Design the pivot for a small crank that sets the blade depth in a carpet knife. The crank lies on a face of an aluminium casting and turns by hand through half a turn, with light friction. Datum: that face.

- Hole in the casting: 2 mm in diameter, 2.7 mm deep.
- Crank: 1.2 mm thick, eye 3.2 mm.
- On top of the crank lies an O-ring, 3 mm bore and 1 mm cord, to be held at a height of 0.8 mm however hard the pin is driven.
- The blade passes 3.2 mm above the face and must not touch the pin.
- Loads: 100 N sideways from the crank, and about 45 N pulling the pin out.
- Dry indoor use. 50,000 a year, fitted in one stroke from above.

The friction depends on one height, so the pin sets it with a shoulder and not with the press stroke. A 3 mm journal on a 2 mm shank gives a ledge that lands on the casting. The journal is 2.0 mm long: 1.2 mm of crank plus 0.8 mm for the O-ring.

The head is 5.2 mm across, enough to cover the O-ring's 5 mm, and 0.8 mm thick. Its top is 2.8 mm above the face, 0.4 mm under the blade.

The shank is 2.3 mm long, so it stays 0.4 mm off the hole's floor and the shoulder always seats first. A straight knurl grips the aluminium, and a 0.25 mm chamfer leads it in. Whether it holds 45 N needs a pull test.

Cold heading in C10C steel forms shoulder and head in one die, which keeps the journal's length consistent at this volume. Zinc plating follows.

The model, in CadQuery:

```python
"""Stop pin. A shoulder pin, its shoulder at z = 0."""

import cadquery as cq

ARM_T = 1.2
STOP_RING_GAP = 0.8
JOURNAL_D, JOURNAL_L = 3, ARM_T + STOP_RING_GAP  # the pin's shoulder seats on the casting's face, so its head can't clamp the crank
STOP_PIN_D, STOP_PIN_L, STOP_PIN_LEAD = 2, 2.3, 0.25
KNURL_D = STOP_PIN_D + 0.1  # straight knurl, 2.2 over its crests, drawn at its mean diameter
STOP_PIN_HEAD_D = 5.2
STOP_PIN_HEAD_H = 0.8

pin = (
    cq.Workplane("XY")
    .circle(KNURL_D / 2)
    .extrude(-STOP_PIN_L)
    .faces("<Z")
    .edges()
    .chamfer(STOP_PIN_LEAD)
)
journal = cq.Workplane("XY").circle(JOURNAL_D / 2).extrude(JOURNAL_L)
head = (
    cq.Workplane("XY")
    .workplane(offset=JOURNAL_L)
    .circle(STOP_PIN_HEAD_D / 2)
    .extrude(STOP_PIN_HEAD_H)
    .faces(">Z")
    .edges()
    .chamfer(STOP_PIN_LEAD)
)

result = pin.union(journal).union(head)
```
